- Upper rear shell of an amphibious carrier; it surrounds the cargo deck and keeps water out. 40 a year.
- Datum: ground amid the wheelbase, x forward, y left, z up, in mm.
- Hull lip: half width 672, tail at x = -1392, corner radius 287, top at z = 742. It may be a few mm out. Screws of 4.8 mm, about 173 mm apart at z = 725, hold the skirt to it; their holes are drilled through both together.
- Front body: same outline, watertight joint at x = -80.
- Frame beams under the floor: tops at z = 764.5. Deck above: underside at 772, on 10 mm round nuts at x = -490, -860, -1115, y = ±480.
- Mast bracket supports: tops at z = 884.5, with 14 mm round nuts at x = -895 and -825, y = ±603. The brackets are also riveted to the shell's sides, with 6 mm rivets at x = -935 and -785, z = 791.
- Batteries and electronics below, x = -914 to -418, y = ±360, are reached from above.
- Fittings: 48 mm switch, left side (x = -640, z = 817); 25 mm outlet, stern (y = 140, z = 830); 32 mm grommets (-1170, ±598); 25 mm drain fittings in the bed's floor (-1200, ±250), with hoses that lead the water out through the stern; lashing rings at x = -175, z = 835, 2 kN each.

At 40 a year a one-sided mould is all that this shell can pay for, so it is vacuum-formed from HDPE, with a 5.5 mm wall. HDPE is tough, and its edge can be extrusion-welded to a front body of the same plastic.

Forming asks for draft: the sides lean 16 degrees, the bed's walls 5 and the skirt 1.5. The skirt reaches down to z = 705 and so overlaps the hull's lip by 37 mm. It stands 3 mm off the lip's top, which leaves room for a foam seal and for the scatter of two formed shells.

The bed's floor lies on the beams, with its top at 770; 2 mm remain for a seal under the deck. The ledge, at 890, lies on the bracket supports in the same way. The round nuts pass through 18 mm holes, so deck and brackets clamp on steel and not on plastic that creeps.

An opening of 975 by 860 mm gives access to the batteries. Two 25 mm holes drain the bed.

The part in CadQuery (millimetres):

```python
"""Rear body."""

import math
import cadquery as cq

RIGHT, LEFT = SIDES = (-1, 1)
CLEAR = {3: 3.4, 4: 4.5, 5: 5.5, 6: 6.6, 8: 9, 10: 11, 12: 13, 16: 16.5}  # clearance holes, ISO 273 except M16, which is closer


def tan(angle):
    return math.tan(math.radians(angle))


def cos(angle):
    return math.cos(math.radians(angle))


def sin(angle):
    return math.sin(math.radians(angle))


SEAM_Z, HALF_WIDTH = 750, 680
NOSE_X, NOSE_R, TAIL_X, TAIL_R = 1530, 445, -1400, 295
LIP_DRAFT, SKIRT_Z, SEAM_SCREW_Z, SEAM_SCREW_PITCH = 1.5, 705, 725, 170
DRAIN_D = 25
SCUPPER_X = -1200
SCUPPER_Y = 250
OUTLET_Y = 140
OUTLET_Z = 830
BODY_WALL, BODY_LEAN, BODY_R, BODY_SPLIT_X, ROOT_GAP = 5.5, 16, 18, -80, 0.3
LEDGE_Z = 890
BED_FRONT, BED_REAR, BED_HALF, BED_Z, BED_DRAFT, BED_CORNER, BED_R, BED_LIP_R = 450, -1280, 560, 770, 5, 80, 18, 25
BED_OPENING = (-1085, -110)  # from x, to x; under the deck
BED_OPENING_HALF, OPENING_R = 430, 30
RING_X = -175
RING_Z = 835
RING_SCREW = 26
GROMMET_AT = (-1170, 598)
GROMMET_D = 32
ISOLATOR_X = -640
FITTING_Z = 817
FITTING_D = 48
ISOLATOR_SCREWS = [(0, 35), (0, -35)]
BRACKET_BOLT_Y = 603
BRACKET_BOLT_SPAN = 70
NUT_WAY = 18
MAST_BRACKET_X, MAST_BRACKET_W, MAST_BRACKET_DROP = -860, 200, 125
BEAM_XS = (-490, MAST_BRACKET_X, -1115)
DECK_SCREW_Y = 480
DECK_SCREWS = [(x, side * DECK_SCREW_Y) for x in BEAM_XS for side in SIDES]


def oblong(x0, x1, half, rear_r, front_r, z):
    """A rectangle at height z, with a radius at its rear corners and one at its front corners."""
    return (
        cq.Sketch()
        .push([((x0 + x1) / 2, 0)])
        .rect(x1 - x0, 2 * half)
        .reset()
        .vertices("<X")
        .fillet(rear_r)
        .reset()
        .vertices(">X")
        .fillet(front_r)
        .reset()
        .moved(cq.Location((0, 0, z)))
    )


def plan(inset, z):
    """The outline at the seam, drawn in all round."""
    return oblong(TAIL_X + inset, NOSE_X - inset, HALF_WIDTH - inset, TAIL_R - inset, NOSE_R - inset, z)


def skirt_inset(z):
    return (z - SEAM_Z) * tan(LIP_DRAFT)


def on_wall(x, z, side):
    """A place on the body's leaning side, with z outward."""
    y = HALF_WIDTH - (z - SEAM_Z) * tan(BODY_LEAN)
    return cq.Location(cq.Plane((x, side * y, z), (1, 0, 0), (0, side * cos(BODY_LEAN), sin(BODY_LEAN))))


def seam_screws():
    """Places on the skirt, evenly spaced, with z outward; the joint of the two bodies lies between two."""
    inset = skirt_inset(SEAM_SCREW_Z)
    nose, tail, width = NOSE_X - inset, TAIL_X + inset, HALF_WIDTH - inset
    nose_r, tail_r = NOSE_R - inset, TAIL_R - inset
    half = (
        cq.Workplane("XY", origin=(0, 0, SEAM_SCREW_Z))
        .moveTo(nose, 0)
        .lineTo(nose, width - nose_r)
        .tangentArcPoint((nose - nose_r, width), relative=False)
        .lineTo(tail + tail_r, width)
        .tangentArcPoint((tail, width - tail_r), relative=False)
        .lineTo(tail, 0)
        .wire()
        .val()
    )
    count, places = round(half.Length() / SEAM_SCREW_PITCH), []
    for k in range(count):
        at, along = half.positionAt((k + 0.5) / count), half.tangentAt((k + 0.5) / count)
        if at.x > BODY_SPLIT_X:
            continue
        out = along.cross(cq.Vector(0, 0, 1))
        out = out * math.copysign(cos(LIP_DRAFT), out.dot(at))
        places += [
            cq.Location(cq.Plane((at.x, side * at.y, at.z), None, (out.x, side * out.y, sin(LIP_DRAFT))))
            for side in SIDES
        ]
    return places


SEAM_SCREWS = seam_screws()
BRACKET_BOLTS = [(MAST_BRACKET_X + hand * BRACKET_BOLT_SPAN / 2, side * BRACKET_BOLT_Y) for side in SIDES for hand in (-1, 1)]
BRACKET_RIVETS = [
    on_wall(MAST_BRACKET_X + hand * (MAST_BRACKET_W / 2 - 25), LEDGE_Z, side) * cq.Location((0, side * (MAST_BRACKET_DROP - 22), 0))
    for side in SIDES for hand in (-1, 1)
]
RING_SCREWS_AT = [on_wall(RING_X + hand * RING_SCREW, RING_Z, side) for side in SIDES for hand in (-1, 1)]
SCUPPERS = [cq.Location((SCUPPER_X, side * SCUPPER_Y, BED_Z)) for side in SIDES]
OUTLET = cq.Location(cq.Plane(
    (TAIL_X + (OUTLET_Z - SEAM_Z) * tan(BODY_LEAN), OUTLET_Y, OUTLET_Z), (0, 1, 0), (-cos(BODY_LEAN), 0, sin(BODY_LEAN))
))
ISOLATOR = on_wall(ISOLATOR_X, FITTING_Z, LEFT)


def body_form(depth, low):
    """Ledge and bed as one solid, the given depth under their skin."""
    knuckle = SEAM_Z - depth * sin((BODY_LEAN + LIP_DRAFT) / 2) / cos((BODY_LEAN - LIP_DRAFT) / 2)
    top, floor = LEDGE_Z - depth, BED_Z - depth

    def lean(z):
        return (z - SEAM_Z) * tan(BODY_LEAN) + depth / cos(BODY_LEAN)

    def bed(z):
        out = depth / cos(BED_DRAFT) - (LEDGE_Z - z) * tan(BED_DRAFT)
        return oblong(BED_REAR - out, BED_FRONT + out, BED_HALF + out, BED_CORNER + out, BED_CORNER + out, z)

    body = (
        cq.Workplane("XY")
        .placeSketch(
            plan(skirt_inset(low) + depth / cos(LIP_DRAFT), low),
            plan(lean(knuckle), knuckle),
            plan(lean(top), top),
        )
        .loft(ruled=True)
    )
    body = body.edges().filter(lambda edge: abs(edge.Center().z - knuckle) < 0.1).fillet(20 - depth)
    body = body.faces(">Z").edges().fillet(BODY_R - depth)

    body = body.cut(cq.Workplane("XY").placeSketch(bed(floor), bed(LEDGE_Z + 5)).loft(ruled=True))
    body = body.edges().filter(lambda edge: abs(edge.Center().z - floor) < 0.1).fillet(BED_R + depth)
    lip = body.faces(">Z").val().innerWires()[0].Edges()
    return body.newObject(lip).fillet(BED_LIP_R - depth)


def body_holes():
    """(place, diameter) of the drilled holes."""
    holes = [(place, 5.5) for place in SEAM_SCREWS] + [(place, 6.2) for place in BRACKET_RIVETS]
    holes += [(place, CLEAR[6]) for place in RING_SCREWS_AT] + [(place, DRAIN_D) for place in (*SCUPPERS, OUTLET)]
    holes += [(ISOLATOR, FITTING_D + 0.5)] + [(ISOLATOR * cq.Location((x, y, 0)), CLEAR[6]) for x, y in ISOLATOR_SCREWS]
    holes += [(cq.Location((x, y, LEDGE_Z)), NUT_WAY) for x, y in BRACKET_BOLTS]
    holes += [(cq.Location((x, y, BED_Z)), NUT_WAY) for x, y in DECK_SCREWS]
    holes += [(cq.Location((GROMMET_AT[0], side * GROMMET_AT[1], LEDGE_Z)), GROMMET_D) for side in SIDES]
    return holes


# The two bodies butt, and are extrusion-welded along their joint.
ahead = cq.Workplane("YZ", origin=(BODY_SPLIT_X - ROOT_GAP, 0, 0)).rect(2000, 2000).extrude(2000)
drills = cq.Compound.makeCompound(
    [cq.Solid.makeCylinder(d / 2, 16, cq.Vector(0, 0, -8)).moved(place) for place, d in body_holes()]
)
bed_opening = (
    cq.Workplane("XY", origin=(sum(BED_OPENING) / 2, 0, BED_Z))
    .box(BED_OPENING[1] - BED_OPENING[0], 2 * BED_OPENING_HALF, 20)
    .edges("|Z")
    .fillet(OPENING_R)
)

result = (
    body_form(0, SKIRT_Z)
    .cut(body_form(BODY_WALL, SKIRT_Z - 10))
    .cut(ahead)
    .cut(drills)
    .cut(bed_opening)
)
```
